This piece joins a drone's motor to the end of its arm and houses the speed controller. Datum: where rotor axis and tube axis cross. The rotor leans 3° outwards from square to the tube.

- Tube: carbon, 35 mm outside, ending 62 mm from the datum. A 3.2 mm blind rivet enters it on the motor's side, 79 mm from the datum.
- Motor: a flange 75.9 mm across and 1.5 thick, underside 5.5 mm above the datum, with four M4 threads on a 36 mm circle at 45° to the arm. Its 78 mm bell turns from 11 mm up.
- Controller: round, 72 mm across, 11 tall, with 11 mm holes round the four screws; it sheds heat through its flat underside.
- The arm's lead brings a 10.2 × 5.2 mm plug in from the tube.

Thrust is 76 N and torque 2.2 N m. Some units hang upside down. Rain gets in. The tube must be replaceable. 600 a year.

A round controller under a round motor suggests a dish with a tube clamp on its side. The dish is 79 mm outside and 76 inside, and the motor's flange closes it flush with the rim. Four 10 mm posts rise through the controller's holes and carry the flange, with the M4 heads sunk into them from below. The controller lies on the metal floor, which takes its heat.

The clamp grips 34 mm of tube in a 35.1 mm bore. Two M3 screws close its slit, and the rivet hole fixes the roll. At its mouth the thrust gives only 76 N × 96 mm = 7.3 N m, so a wall of 1.5 to 2 mm will do.

An 11.8 mm passage links tube and dish; the plug's diagonal is 11.5. Two 2 mm drains sit near the floor and near the rim, one for each way up.

It is milled from 6061-T6, the clamp on jaws that lean by 3°, and anodised.

CAD program (CadQuery, mm):

```python
"""Motor mount."""

from math import cos, radians, sin, sqrt, tan
import cadquery as cq

TUBE_D = 35
RIVET_HOLE = 3.3
LEAD_IN = 0.5
CLEAR = {3: 3.4, 4: 4.5}  # clearance holes
CANT = 3  # each rotor leans so far from its arm, which leaves the blades 29 to flap in
DISH_D, DISH_BORE, DISH_BOTTOM, DISH_FLOOR, DISH_TOP = 79, 76, -11, -8.5, 7
CLAMP_D, CLAMP_FLATS, CLAMP_MOUTH, CLAMP_END, CLAMP_NECK, CLAMP_KEEL, MOUNT_R = 39, 38, -96, -62, -41, 14, 6.5
CLAMP_LUG_Z, CLAMP_LUG_L, CLAMP_SCREWS, CLAMP_SCREW_Z, SLIT, SLIT_END = -26.5, 20, (-91, -81), -23, 2, -68
MOUNT_RIVET_X = -79
RAMPS = (-56, -60, -44)  # where the top and the bottom ramp start, and where both end
POD_WAY = 11.8
POD_WAY_Z = 1
NECK_ROOM, NECK_END = 28, -56
DRAIN_D, DRAINS = 2, ((0, -7.4), (135, 4.5))  # angle and level: the lowest place of an upright dish; and beside the neck, which takes up the lowest place of a hanging one
MOTOR_PCD, POST_D, POST_TOP, POST_SINK = 36, 10, 5.5, (7.5, 6.5)  # four M4
DISH_RECESSES = ((45, 0.7), (18, 1.5))  # two steps in the dish's outer face: diameter and depth
GRIP = 0.1  # the play of an open clamp on the largest tube


def polar(r, angle, z=0):
    return cq.Vector(r * cos(radians(angle)), r * sin(radians(angle)), z)


def outline(points):
    """A polygon; a third number in a point rounds that corner."""
    sketch = cq.Sketch().polygon([p[:2] for p in [*points, points[0]]])
    for x, y, *own in points:
        if own:
            sketch = sketch.reset().vertices(cq.selectors.NearestToPointSelector((x, y, 0))).fillet(own[0])
    return sketch.reset()


def blend(d, width, radius):
    """Where a fillet between a bar and a disc touches the bar's side, and where the disc: (along, across) the bar."""
    across = width / 2 + radius
    along = sqrt((d / 2 + radius) ** 2 - across**2)
    k = d / (d + 2 * radius)
    return along, along * k, across * k


def keeled(plane, d, width, low, high, radius):
    """A round section with flat keels from low to high along y, blended in."""
    w = width / 2
    side_y, y, x = blend(d, width, radius)
    return (
        plane.moveTo(w, low)
        .lineTo(w, -side_y)
        .tangentArcPoint((x, -y), relative=False)
        .tangentArcPoint((x, y), relative=False)
        .tangentArcPoint((w, side_y), relative=False)
        .lineTo(w, high)
        .lineTo(-w, high)
        .lineTo(-w, side_y)
        .tangentArcPoint((-x, y), relative=False)
        .tangentArcPoint((-x, -y), relative=False)
        .tangentArcPoint((-w, -side_y), relative=False)
        .lineTo(-w, low)
        .close()
    )


def rod(d, start, end):
    way = cq.Vector(end) - cq.Vector(start)
    return cq.Solid.makeCylinder(d / 2, way.Length, cq.Vector(start), way)


def canted(body):
    """From the tube's axis to the arm, as seen from its pod."""
    return body.rotate((0, 0, 0), (0, 1, 0), -CANT)


half, lug_end, (top_ramp, low_ramp, flat), bore = CLAMP_D / 2, CLAMP_MOUTH + CLAMP_LUG_L, RAMPS, TUBE_D + GRIP
low, top = ([(x, z / cos(radians(CANT)) - x * tan(radians(CANT))) for x in (flat, CLAMP_NECK)] for z in (DISH_BOTTOM, DISH_TOP))  # flush with the dish
side = [(CLAMP_MOUTH, half), (CLAMP_MOUTH, CLAMP_LUG_Z, 2), (lug_end, CLAMP_LUG_Z, 2), (lug_end + 7, -half, MOUNT_R), (low_ramp, -half, 4),
        (*low[0], MOUNT_R), low[1], top[1], (*top[0], MOUNT_R), (top_ramp, half, 4)]

# about the tube's axis
clamp = keeled(
    cq.Workplane("YZ", origin=(CLAMP_MOUTH, 0, 0)), CLAMP_D, CLAMP_KEEL, CLAMP_LUG_Z - 1, CLAMP_D, MOUNT_R
).extrude(CLAMP_NECK - CLAMP_MOUTH)
clamp = clamp.intersect(
    cq.Workplane("XZ").placeSketch(outline(side)).extrude(CLAMP_FLATS / 2, both=True)
)  # with a flat along each side
clamp = clamp.cut(
    cq.Workplane("XY")
    .polyline([(CLAMP_MOUTH, 0), (CLAMP_MOUTH, bore / 2 + LEAD_IN), (CLAMP_MOUTH + LEAD_IN, bore / 2), (CLAMP_END, bore / 2), (CLAMP_END, 0)])
    .close()
    .revolve(360, (0, 0), (1, 0))
)
clamp = clamp.cut(rod(NECK_ROOM, (CLAMP_END, 0, 0), (NECK_END, 0, 0)))
clamp = clamp.cut(rod(RIVET_HOLE, (MOUNT_RIVET_X, 0, 0), (MOUNT_RIVET_X, 0, half + 1)))
clamp = clamp.cut(
    cq.Workplane("XY")
    .center((CLAMP_MOUTH - SLIT + SLIT_END) / 2, 0)
    .slot2D(SLIT_END - CLAMP_MOUTH + 2 * SLIT, SLIT)
    .extrude(CLAMP_LUG_Z)
)  # the slit
for x in CLAMP_SCREWS:
    for d, start, end in ((3, -half, 0), (CLEAR[3], 0, half), (6, CLAMP_KEEL / 2, half)):
        clamp = clamp.cut(rod(d, (x, start, CLAMP_SCREW_Z), (x, end, CLAMP_SCREW_Z)))

side_x, rim_x, rim_y = blend(DISH_D, CLAMP_FLATS, MOUNT_R)
mount = (
    cq.Workplane("XY", origin=(0, 0, DISH_BOTTOM))
    .moveTo(flat, -CLAMP_FLATS / 2)
    .lineTo(-side_x, -CLAMP_FLATS / 2)
    .tangentArcPoint((-rim_x, -rim_y), relative=False)
    .tangentArcPoint((-rim_x, rim_y), relative=False)
    .tangentArcPoint((-side_x, CLAMP_FLATS / 2), relative=False)
    .lineTo(flat, CLAMP_FLATS / 2)
    .close()
    .extrude(DISH_TOP - DISH_BOTTOM)
)
mount = mount.cut(canted(cq.Workplane("YZ", origin=(CLAMP_NECK, 0, 0)).rect(DISH_D, DISH_D).extrude(-DISH_D)))
mount = mount.union(canted(clamp))
mount = mount.cut(
    cq.Workplane("XY", origin=(0, 0, DISH_FLOOR)).circle(DISH_BORE / 2).extrude(DISH_TOP - DISH_FLOOR)
)  # the speed controller's room

bottom = cq.Workplane("XY", origin=(0, 0, DISH_BOTTOM))
posts = bottom.polarArray(MOTOR_PCD / 2, 45, 360, 4)
mount = mount.union(posts.circle(POST_D / 2).extrude(POST_TOP - DISH_BOTTOM))
mount = mount.cut(posts.circle(CLEAR[4] / 2).extrude(POST_TOP - DISH_BOTTOM))
mount = mount.cut(posts.circle(POST_SINK[0] / 2).extrude(POST_SINK[1]))
for d, depth in DISH_RECESSES:
    mount = mount.cut(cq.Workplane("XY", origin=(0, 0, DISH_BOTTOM)).circle(d / 2).extrude(depth))

mount = mount.cut(
    canted(
        cq.Workplane("YZ", origin=(CLAMP_END, 0, POD_WAY_Z))
        .circle(POD_WAY / 2)
        .extrude(-DISH_BORE / 2 + 4 - CLAMP_END)
    )
)
for angle, z in DRAINS:
    mount = mount.cut(rod(DRAIN_D, polar(DISH_BORE / 2 - 1, angle, z), polar(DISH_D, angle, z)))

result = mount
```
